This piece joins the tube of a quadcopter's left front arm to the body, where it folds 108° tailward by hand between lugs 13 mm apart. From the pivot at mid-gap, x along the open arm and y tailward, the tube (14 x 15 mm, wall 1.3 mm) starts at x 33.4, z −1 mm, falls 8.3° outward and leans 6.2° tailward; a 10.16 mm journal ends at z −4.25, a 9 mm steel bush fills z 3.6 to 5.6, and a sprung cam between them, 9.2 mm across with six 1.4 mm ribs reaching 10 mm at 13.7°, 58.7° and 103.7° from x toward y and opposite these, slides 0.6 mm and must turn with the arm. The body's stop face lies 8.6 mm inboard, its normal 22.7° tailward of the open arm; three 1.6 mm and two 1 mm leads pass through, landing puts 20 N upward 130 mm out, the cam gives up to 0.7 N·m, and 8,000 are needed yearly.

Landing puts 20 N x 130 mm = 2.6 N·m on two bearings less than 10 mm apart, about 265 N each. The lower one runs on the big journal at about 16 MPa. Both seats are reamed in line after moulding, because a moulded bore has draft.

PA6-GF30 takes this and lets one mould form the splines, the stop horns and the curved way for the leads. The hub is 12.7 mm high, which leaves 0.3 mm in the fork. One tall horn meets the stop when the arm is open, and two short ones on the flanges when it is folded.

The leads wrap round a 12.4 mm barrel between the flanges and enter the neck from the tail side. That leaves the neck an open section, which needs a twist test, and only 1.1 mm of wall outside the splines.

A 24 mm spigot with a 0.08 mm glue gap fills the tube and follows its fall and lean.

The model, in build123d:

```python
"""Front root left."""

import math
from collections import namedtuple
from build123d import *

Arm = namedtuple("Arm", "seat heading droop roll hinge lean fold offset depth seam root tip lobes leg_screws tab spin")
FRONT = Arm((184, -144.3, 84.4), -22, 10, -2, (43, -80.5, 101), 4.5, 108, 6.4, 6.5, -122, (14, 15), (13, 11.6), 110, (78, 186, 268), -28, -1)
REAR = Arm((179, 145.2, 57.4), 29.6, 2.6, 6, (42, 55.5, 57.4), 0, -118, -7, 3.6, -124, (14, 18.5), (11.6, 15), 30, (78, 175, 302), -61, 1)
TUBE_WALL, SPIGOT_L, GLUE_GAP = 1.3, 24, 0.08
ROOT_H, ROOT_FLANGE_D, ROOT_FLANGE_T, ROOT_BARREL_D, ROOT_BORE = 12.7, 16.2, 1.7, 12.4, 9.4
STOP_X = -8.6
OPEN_LAND, FOLDED_LAND = (3.6, 5.6), (5, 8.5)  # from and to where each horn lies on the stop
CARTRIDGE_D = 10.2
JOURNAL_TOP = -4.25
CAM_RIBS = (-45, 0, 45, 135, 180, 225)
RIB_W = 1.4
BUSH_Z = (3.6, 5.6)
BUSH_SEAT = 9


def outline(points):
    """A closed outline through (u, v) or (u, v, corner radius)."""
    corners = []
    for k, (u, v, *radius) in enumerate(points):
        here = Vector(u, v)
        if radius and radius[0]:
            a, b = ((Vector(*p[:2]) - here).normalized() for p in (points[k - 1], points[(k + 1) % len(points)]))
            half = math.acos(a.dot(b)) / 2
            reach = radius[0] / math.tan(half)
            corners.append((here + a * reach, here + (a + b).normalized() * radius[0] * (1 / math.sin(half) - 1), here + b * reach))
        else:
            corners.append((here,))
    edges = []
    for corner, following in zip(corners, corners[1:] + corners[:1]):
        if len(corner) > 1:
            edges.append(Edge.make_three_point_arc(*corner))
        if (corner[-1] - following[0]).length > 1e-5:
            edges.append(Edge.make_line(corner[-1], following[0]))
    return Wire(edges)


def inset(points, by, radii=True):
    """The outline moved inward all round."""
    turn = math.copysign(1, sum(a[0] * b[1] - b[0] * a[1] for a, b in zip(points, [*points[1:], points[0]])))
    moved = []
    for k, (u, v, *radius) in enumerate(points):
        here = Vector(u, v)
        a, b = (here - Vector(*points[k - 1][:2])).normalized(), (Vector(*points[(k + 1) % len(points)][:2]) - here).normalized()
        shift = Vector(-a.Y - b.Y, a.X + b.X) * (turn * by / (1 + a.dot(b)))
        if radii and radius and radius[0]:
            radius = [max(radius[0] - by * turn * math.copysign(1, a.cross(b).Z), 0.2)]
        moved.append((u + shift.X, v + shift.Y, *radius))
    return moved


def rect(w, l, r=0, at=(0, 0)):
    return [(at[0] + a * w / 2, at[1] + b * l / 2, r) for a, b in ((1, -1), (1, 1), (-1, 1), (-1, -1))]


def stack(levels, on=Plane.XY):
    """A solid ruled through (height, outline) levels."""
    return Solid.make_loft([on.offset(z) * outline(points) for z, points in levels], ruled=True)


def pad(points, z0, z1, draft=1.0, on=Plane.XY):
    """The outline at z0, extruded to z1 and narrowing by the draft."""
    if not draft:
        return Solid.extrude(on.offset(z0) * Face(outline(points)), on.z_dir * (z1 - z0))
    return stack([(z0, points), (z1, inset(points, abs(z1 - z0) * math.tan(math.radians(draft))))], on)


def block(x0, x1, y0, y1, z0, z1):
    return pad([(x0, y0), (x1, y0), (x1, y1), (x0, y1)], z0, z1, 0)


def turned(profile, at=(0, 0), on=Plane.XY):
    """The (radius, height) profile revolved about the plane's normal."""
    return on * (Pos(*at[:2]) * Solid.revolve(Plane.XZ * Face(outline(profile)), 360, Axis.Z))


def post(d, z0, z1, at=(0, 0), draft=1.0, on=Plane.XY):
    """A boss or cored hole, d across at z0 and narrowing toward z1."""
    return turned([(0, z0), (d / 2, z0), (d / 2 - abs(z1 - z0) * math.tan(math.radians(draft)), z1), (0, z1)], at, on)


Drill = namedtuple("Drill", "at along d depth tap tap_depth countersink ream", defaults=(0, 0, 0, 0))


def drilled(hole):
    """What a drill takes out, with its point, thread and countersink."""
    r = (hole.ream or hole.d) / 2
    profile = [(r, 0), (r, hole.depth), (0, hole.depth + 0.6 * r), (0, 0)]
    if hole.tap:
        profile[:1] = [(hole.tap / 2, 0), (hole.tap / 2, hole.tap_depth), (r, hole.tap_depth)]
    if hole.countersink:
        profile[:1] = [(hole.countersink / 2, 0), (profile[0][0], hole.countersink / 2 - profile[0][0])]
    return turned(profile, on=Plane(hole.at, z_dir=hole.along))


def join(*solids):
    add(list(solids))


def cut(*solids):
    add(list(solids), mode=Mode.SUBTRACT)


def keep(solid):
    add(solid, mode=Mode.INTERSECT)


def drill(holes):
    cut(*map(drilled, holes))


def spot(place, *point):
    return (place * Pos(*point)).position


def heading(place, *way):
    return spot(place, *way) - place.position


FRONT_VIEW = Plane.XZ  # u is x, v is z, heights run toward the nose
SIDE_VIEW = Plane.YZ  # u is y, v is z, heights run toward +x


def hinge_frame(arm):
    """On the pivot, in the middle of the root; x points outward."""
    return Pos(*arm.hinge) * Rot(arm.lean, 0, 0)


def arm_frame(arm):
    return Pos(*arm.seat) * Rot(0, 0, arm.heading) * Rot(0, arm.droop, 0) * Rot(arm.roll, 0, 0)


def root_frame(arm):
    """The hinge's frame, turned so that x follows the open arm."""
    way = heading(hinge_frame(arm).inverse() * arm_frame(arm), 1, 0, 0)
    return hinge_frame(arm) * Rot(0, 0, math.degrees(math.atan2(way.Y, way.X)))


def tube_section(w, h, at=(0, 0)):
    """Flat flanks that lean in from the parting, with a rounded ridge above and below."""
    side, roof = w / 2 - 0.02 * h / 2, h / 2 - 0.2 * w
    right = [(side, -roof, 2.2), (w / 2, 0, 0), (side, roof, 2.2)]
    return [(at[0] + u, at[1] + v, r) for u, v, r in [*right, (0, h / 2 + 0.3, 3.4), *((-u, -v, r) for u, v, r in right), (0, -h / 2 - 0.3, 3.4)]]


def tube_levels(arm, wall=0.0):
    return [(x, inset(tube_section(*size, (arm.offset, -arm.depth)), wall)) for x, size in ((arm.seam, arm.root), (-8, arm.tip))]


def open_angle(arm):
    """Of the open arm, in the hinge's frame."""
    way = heading(hinge_frame(arm).inverse() * root_frame(arm), 1, 0, 0)
    return math.degrees(math.atan2(way.Y, way.X))


def root_horns(arm):
    """The tall horn lies flat on the body's stop when the arm is open, the two on the flanges when it is folded."""
    turn, half, x = math.copysign(1, arm.fold), ROOT_H / 2, STOP_X + 0.02
    tall = [(u, -turn * v) for u, v in ((-7.6, 0.4), (x, OPEN_LAND[0]), (x, OPEN_LAND[1]), (-2, 7.6), (0, 0))]
    flat = [(u, turn * v) for u, v in ((-7.6, 0.4), (x, FOLDED_LAND[0]), (x, FOLDED_LAND[1]), (-2, FOLDED_LAND[1] + 0.2), (0, 0))]
    return [Rot(0, 0, -open_angle(arm)) * pad(tall, -half, half, 0),
            *(Rot(0, 0, -open_angle(arm) - arm.fold) * pad(flat, side * half, side * (half - ROOT_FLANGE_T), 0) for side in (1, -1))]


def cam_angle(arm):
    """The sliding cam's angle in the root's frame, which sets where the splines stand."""
    return 90 - arm.fold / 2 - open_angle(arm)


def splined(d, tip_d, width, z0, z1, ribs_end):
    """A round with the cam's ribs, narrowing upward."""
    ribs = [Rot(0, 0, angle) * pad(rect(2, width, 0, (tip_d / 2 - 1, 0)), z0, ribs_end, 0.55) for angle in CAM_RIBS]
    return post(d, z0, z1, draft=0.55).fuse(*ribs)


def root_sections(arm):
    """The root's frame's view of the arm, and the middle of the tube's section at the seam, as it lies in that frame."""
    place = root_frame(arm).inverse() * arm_frame(arm)
    return place, spot(place, arm.seam, arm.offset, -arm.depth)


def root_bore(arm):
    """As moulded: splined for the sliding cam, and narrower where the bush's seat is reamed."""
    seat = BUSH_Z[0] - 0.3
    return (Rot(0, 0, cam_angle(arm)) * splined(ROOT_BORE, CARTRIDGE_D, RIB_W + 0.25, -ROOT_H / 2, seat, seat - 0.1)).fuse(post(BUSH_SEAT - 0.4, seat, ROOT_H / 2))


def root_holes():
    """Both bearings are reamed in line: the lower runs on the 10.16 mm journal, and the upper takes the bush."""
    return [Drill((0, 0, -ROOT_H / 2), (0, 0, 1), CARTRIDGE_D - 0.15, JOURNAL_TOP + ROOT_H / 2 + 0.6, countersink=CARTRIDGE_D + 0.6, ream=CARTRIDGE_D),
            Drill((0, 0, BUSH_Z[0] - 0.6), (0, 0, 1), BUSH_SEAT - 0.2, 4.6, ream=BUSH_SEAT)]


def root_pocket(arm):
    """The harness's way: level through the neck; in the spigot its floor follows the tube, and in front its roof ends half way."""
    place, middle = root_sections(arm)
    w, h, z = arm.root[0] - 6.4, min(arm.root[1] - 8.2, 9.4), middle.Z - (0.6 if arm is FRONT else 0.1)
    end = spot(place, arm.seam + SPIGOT_L + 2, arm.offset, -arm.depth)
    fall = max(z - end.Z, 0)
    way = stack([(end.X, rect(w + 0.55, h + 0.55 + fall, 2.4, (middle.Y, z - fall / 2))), (middle.X, rect(w, h, 2.2, (middle.Y, z))),
                 (7.6, rect(6.4, 6.2, 2, (middle.Y + (0.4 if arm is REAR else 0), z)))], SIDE_VIEW)
    return way if arm is REAR else way.fuse(pad(rect(w + 0.25, 9, 0, (middle.Y, z + 4.5)), middle.X + 10, end.X, -0.6, SIDE_VIEW))


def root_flats(arm):
    """How far the lower and upper running faces reach."""
    return (13, 13) if arm is FRONT else (28, 21)


def root_groove(arm):
    """The harness leaves the pocket here and wraps round the barrel."""
    inner, h = math.copysign(1, arm.fold), ROOT_H - 2 * ROOT_FLANGE_T
    groove = pad(rect(31, h + 0.3, 0, (0.5, 0)), -inner * 12, inner * 2.6, 0.7, FRONT_VIEW) - block(-ROOT_BARREL_D / 2 - 0.1, 20, 0, -inner * 5, -10, 10)
    return groove if arm is FRONT else groove.fuse(pad(rect(9.4, h + 0.1, 0, (11, 0)), 6, -root_sections(arm)[1].Y * 0.7, 0.7, FRONT_VIEW))


def spigot(arm):
    """Fills the tube's bore but for the glue; its tip has a lead-in."""
    (x0, mouth), (x1, end) = tube_levels(arm, TUBE_WALL + GLUE_GAP)
    section = lambda x: [tuple(a + (b - a) * (x - x0) / (x1 - x0) for a, b in zip(p, q)) for p, q in zip(mouth, end)]
    tip = x0 + SPIGOT_L
    return stack([(x0 - 0.5, section(x0 - 0.5)), (tip - 1, section(tip - 1)), (tip, inset(section(tip), 0.3))], SIDE_VIEW)


def root_moulding(arm):
    place, middle = root_sections(arm)
    (w, h), half = arm.root, ROOT_H / 2
    section = tube_section(w, h, (arm.offset, -arm.depth))
    with BuildPart() as root:
        add(Solid.make_loft([SIDE_VIEW * outline(tube_section(w + 0.4, h + 1.6, (middle.Y * 0.3, middle.Z * 0.4))),
                             place * (SIDE_VIEW.offset(arm.seam) * outline(section))], ruled=True))
        under, over = root_flats(arm)
        keep(pad([(-1, -half), (under, -half), (under + 5, -half - 4), (60, -half - 4), (60, half + 5), (over + 5, half + 5), (over, half), (-1, half)], -20, 20, 0, FRONT_VIEW))
        join(post(ROOT_FLANGE_D, -half, half, draft=0))
        join(*root_horns(arm))
        with BuildPart(mode=Mode.SUBTRACT):
            add(root_groove(arm))
            cut(post(ROOT_BARREL_D, -half, half, draft=0))
        join(place * spigot(arm))
        cut(root_bore(arm), root_pocket(arm))
    return root.part


arm = FRONT

with BuildPart() as root:
    add(root_moulding(arm))
    drill(root_holes())

result = root.part
```
